Low on the side of a factory robot, an optical data link talks to the stations. Design its window.

- The link's face is 90 mm wide and reaches from 82 to 182 mm above the floor. It lies 6 mm behind the window's seat.
- Seat: flat, 62 mm either side of the centre, from 58 to 199 mm up. The opening in it is 94 mm wide, from 80 to 184 mm.
- M4 threads lie behind the seat, 55 mm either side of the centre, at 68 and 186 mm.
- The robot's width allows 2 mm in front of the seat, screw heads apart.
- Dust and scratches are certain, so the workshop will replace it now and then.
- One per robot, 100 a year.

The window must pass the link's light and be cheap to renew. Clear acrylic does both, and the laser leaves clean edges that need no finishing. A moulded window would need a tool for 100 pieces a year.

The pane is a flat rectangle of 124 x 141 mm that covers the whole seat, with 5 mm corners. At 2 mm it stays within the width allowed and well clear of the link's face.

Acrylic cracks from a tight hole near an edge. The four holes are therefore 4.5 mm for M4 screws, which leaves room for warmth and tolerance, and their centres lie at least 7 mm from any edge. With four screws out, the pane comes off from outside.

The part in CadQuery (millimetres):

```python
"""Link pane. y is the height above the floor, and z = 0 lies on the seat."""

import cadquery as cq

CLEAR = {3: 3.4, 4: 4.5, 5: 5.5, 6: 6.6, 8: 9, 10: 11}  # ISO 273 clearance holes
ENDS = (-1, 1)  # front and rear
LINK = (-212, 94, 184)
PANE = (204, 88, 2)
LINK_RIM, LINK_SCREW_Z, LINK_PANE_LOW = 15, (68, 186), 58


def span(a, b):
    return (a + b) / 2, abs(b - a)


LINK_SCREWS = [(e * (LINK[1] / 2 + 8), z) for e in ENDS for z in LINK_SCREW_Z]

_, w, top = LINK
z, h = span(LINK_PANE_LOW, top + LINK_RIM)

result = (
    cq.Workplane("XY")
    .center(0, z)
    .rect(w + 2 * LINK_RIM, h)
    .extrude(PANE[2])
    .edges("|Z")
    .fillet(5)
    .faces(">Z")
    .workplane(origin=(0, 0, 0))
    .pushPoints(LINK_SCREWS)
    .hole(CLEAR[4])
)
```
